- Keeps a rubber cup seal on the end of an air piston that runs in an Ø18 bore.
- The piston's end steps from Ø12 down to a Ø10 stub 3.3 mm long. The seal sits on the Ø12 part, its lips facing outward and ending 0.6 mm before the step.
- A push-on spring ring, Ø15 and 0.9 high, grips the stub and holds this part against the step. It has to grip before the stub's end.
- Air at up to 1.0 MPa must reach the seal's lips freely.
- Load: only the seal's friction, and the ring's push.
- Quantity: 24,000 a year.

The load is small and the number large, so this is a simple ring turned and parted from 6061 bar in one chucking, then tumbled.

Its bore is 10.1, a free fit on the stub, and it rests on the Ø12 step. The seal's lips therefore keep their 0.6 mm of room and are never pinched. At Ø17.4 it leaves 0.3 mm all round in the bore, which is how the air gets to the lips. The outer edge on the seal's side is chamfered.

The base is 1.5 mm thick, so the spring ring lies from 1.5 to 2.4 mm along the stub and the last 0.9 mm stays free. A rim 0.8 mm high surrounds the spring ring, with 0.4 mm of play round it.

The model, in CadQuery:

```python
"""Seal retainer."""

import cadquery as cq

EDGE = 0.3
KEEPER_D, KEEPER_BORE, KEEPER_T, KEEPER_RIM, KEEPER_CUP_D = 17.4, 10.1, 1.5, 0.8, 15.8

result = (
    cq.Workplane("XY")
    .circle(KEEPER_D / 2)
    .extrude(KEEPER_T + KEEPER_RIM)
    .faces("<Z")
    .edges()
    .chamfer(EDGE)
    .cut(cq.Workplane("XY").circle(KEEPER_BORE / 2).extrude(KEEPER_T + KEEPER_RIM))
    .cut(
        cq.Workplane("XY")
        .workplane(offset=KEEPER_T)
        .circle(KEEPER_CUP_D / 2)
        .extrude(KEEPER_RIM)
    )
)
```
